Design one phase of a three-phase star winding, 50,000 a year. Heights are from the motor's mounting face, angles from the lead exit.

It drives the teeth at -30°, 90° and 210°. Each stem is 1.1 mm wide plus 0.08 mm of insulation, from 3.6 to 7.6 mm high, with a shoe 5.0 mm out. Neighbouring phases fill the other half of each slot. Peak tooth flux is 6.8 µWb with six pole pairs, for 7,500 rpm per volt. Current is 6 A, and 13 A for 2 s.

Below the core stands an insulating collar, 5.8 mm across; the other phases circle it at 3.33 and 2.94 mm. M2 screws at 45° and every 90° on, 4.5 mm out, reach 2.25 mm. The start meets its lead 5.15 mm out, 1.25 mm toward -30°, 1.53 mm high. The far end joins the others at 269°, 4 mm out, 0.4 mm high.

The speed constant fixes the turns: 1.27 mV s/(√3 × 6 × 3 teeth × 6.8 µWb) = 6.0 a tooth. Four lie next to the stem and two over them, which leaves the neighbour its half of the slot.

One enamelled copper wire of 0.355 mm goes round all three teeth, so there is no joint between coils. About 0.255 m of it has 0.044 Ω. The bursts call for a high-temperature enamel, class 220.

Stiff wire will not fold square over a narrow tooth, so every end turn is a half circle that bows off the iron. Between teeth the wire dips to 2.55 mm and runs round the collar, below the other two phases. It comes in and out beneath the slots, away from the screws.

Both tails cross at 2.65 mm, so over the screws the enamel stays 0.2 mm clear of the longest one. Beyond them the tails drop to the lead and the star point.

CAD program (build123d, mm):

```python
"""Winding A."""

from math import acos, asin, atan2, cos, degrees, radians, sin, tan
from build123d import *

TEETH = 9
SHOE_X = 5.0  # underside of the tooth's shoe
LAMINATIONS, LAMINATION_T = 20, 0.2
STACK_Z = 3.6  # the end turns stay 2.45 above the mounting face; a screw for 2.0 enters 2.24 at its longest
STACK_H = LAMINATIONS * LAMINATION_T
STACK_TOP_Z = STACK_Z + STACK_H
CORE_COAT = 0.08
COLLAR_D = 5.8
TOOTH_PITCH = 360 / TEETH
FIRST_TOOTH = -30  # from the lead exit
PHASES = 3
WIRE_D = 0.355  # IEC 60317-57 grade 1, polyamide-imide enamel of class 220
WIRE_PITCH = 0.39  # over the enamel: from turn to turn and from layer to layer
WIRE_BEND_R = 0.4
INNER_TURNS, OUTER_TURNS = 4, 2
WIRE_LIFT = CORE_COAT + WIRE_PITCH / 2  # from the iron to the middle of the wire
LAST_TURN_X = SHOE_X - WIRE_LIFT
INNER_LAYER_Y, BOW_H = 0.95, 0.56  # the stiff wire bears on the tooth's coated edges, and bows off its flanks and its ends
OUTER_LAYER_Y = INNER_LAYER_Y + WIRE_PITCH
CROSSOVER_R = (COLLAR_D + WIRE_PITCH) / 2  # drawn tight round the collar, inside the screws' circle
CROSSOVER_Z = [STACK_Z - WIRE_LIFT - k * WIRE_PITCH for k in (2, 0, 1)]  # one height a phase
TAIL_Z = STACK_Z - BOW_H - WIRE_PITCH  # starts and ends pass the screws no lower than the outer layer
TAIL_DROP_X = 3.6  # where the starts fall into the trough
TAIL_R, TAIL_TURNS, TAIL_FALL = 3.5, (9, 0, -14), 0.55  # the ends turn in beneath the first turns, and fall once they are past the screws
STAR_Z = 0.4
LEAD_Z, LEAD_PITCH = 1.1, 1.25
LEAD_YS = [(k - 1) * LEAD_PITCH for k in range(PHASES)]
JOINT_X = 4.05
JOINT_LAP = 1.1
WIRE_RISE = 0.43


def polar(r, angle, z=0):
    return Vector(r * cos(radians(angle)), r * sin(radians(angle)), z)


def coil_legs(tooth):
    """Where the wire passes through the slots beside a tooth, in the order of winding: up on one side, down on the other."""
    inner = [(steps, side * INNER_LAYER_Y) for k in reversed(range(INNER_TURNS)) for steps, side in ((k, -1), (k, 1))]
    outer = [(steps, side * OUTER_LAYER_Y) for k in range(OUTER_TURNS) for steps, side in ((k, -1), (k + 1, 1))]
    return [Vector(LAST_TURN_X - steps * WIRE_PITCH, y).rotate(Axis.Z, tooth) for steps, y in inner + outer]


def phase_teeth(phase):
    return [FIRST_TOOTH + k * TOOTH_PITCH for k in range(phase, TEETH, PHASES)]


def star_wires():
    """The three far ends side by side, beneath the last leg of the middle phase."""
    middle = coil_legs(phase_teeth(1)[-1])[-1]
    step = middle.normalized() * -(WIRE_D + 0.01)
    return [middle + step.rotate(Axis.Z, 30), middle, middle + step.rotate(Axis.Z, -30)]


def winding_corners(phase):
    """One phase's wire as (corner, bend radius), from its lead over three teeth to the star point."""
    def at(p, z):
        return Vector(p.X, p.Y, z)

    def bearing_of(p):
        return degrees(atan2(p.Y, p.X))

    coils = [coil_legs(tooth) for tooth in phase_teeth(phase)]
    level, lead_y = CROSSOVER_Z[phase], LEAD_YS[phase]
    drop = Vector(TAIL_DROP_X, lead_y)
    corners = [(Vector(JOINT_X + JOINT_LAP, lead_y, LEAD_Z + WIRE_RISE), 0), (at(drop, LEAD_Z + WIRE_RISE), WIRE_BEND_R)]
    if lead_y:
        corners += [(at(drop, TAIL_Z), WIRE_BEND_R)]
    corners += [(at(coils[0][0], TAIL_Z), WIRE_BEND_R)]
    for tooth, legs, following in zip(phase_teeth(phase), coils, coils[1:] + [None]):
        # End turns from leg to leg: a half circle above the stack, then one beneath it
        for k, (a, b) in enumerate(zip(legs, legs[1:])):
            r, bow = (b - a).length / 2, BOW_H + (k + 1) // (2 * INNER_TURNS) * WIRE_PITCH
            crown = STACK_Z - bow if k % 2 else STACK_TOP_Z + bow
            corners += [(at(a, crown), r), (at(b, crown), r)]
        # Crossover: inward beneath the slot, round the collar, and out to the next tooth of the phase
        if following:
            begin = tooth + TOOTH_PITCH / 2 + degrees(asin(2 * WIRE_BEND_R / CROSSOVER_R))
            end = bearing_of(following[0]) - degrees(acos(CROSSOVER_R / following[0].length))
            half = (end - begin) % 360 / 2
            entry = polar(CROSSOVER_R / cos(radians(begin - tooth - TOOTH_PITCH / 2)), tooth + TOOTH_PITCH / 2, level)
            corners += [(at(legs[-1], level), WIRE_BEND_R), (entry, WIRE_BEND_R),
                        (polar(CROSSOVER_R / cos(radians(half)), begin + half, level), CROSSOVER_R), (at(following[0], level), WIRE_BEND_R)]
    last, star = coils[-1][-1], star_wires()[phase]
    if lead_y:
        clear = polar(TAIL_R, bearing_of(last) + TAIL_TURNS[phase], TAIL_Z)
        corners += [(at(last, TAIL_Z), WIRE_BEND_R), (clear, WIRE_BEND_R), (at(star, TAIL_Z - TAIL_FALL), WIRE_BEND_R)]
    return corners + [(at(star, STAR_Z), 0)]


def winding_bends(phase):
    """The bends of that wire as (start, middle, end), with its two ends. Two quarter bends that meet are one half circle."""
    corners, bends = winding_corners(phase), []
    for (before, _), (corner, r), (after, _) in zip(corners, corners[1:], corners[2:]):
        into, out = (corner - before).normalized(), (after - corner).normalized()
        half = radians(into.get_angle(out)) / 2
        start, end = corner - into * r * tan(half), corner + out * r * tan(half)
        if bends and (bends[-1][2] - start).length < 1e-6:
            bends[-1] = (bends[-1][0], start, end)
        else:
            bends.append((start, corner + (out - into).normalized() * r * (1 / cos(half) - 1), end))
    return corners[0][0], bends, corners[-1][0]


phase = 0

first, bends, last = winding_bends(phase)
with BuildPart() as winding:
    with BuildLine() as path:
        here = first
        for start, middle, end in bends:
            Line(here, start)
            ThreePointArc(start, middle, end)
            here = end
        Line(here, last)
    with BuildSketch(Plane(first, z_dir=bends[0][0] - first)):
        Circle(WIRE_D / 2)
    sweep(path=path.wire())

result = winding.part
```
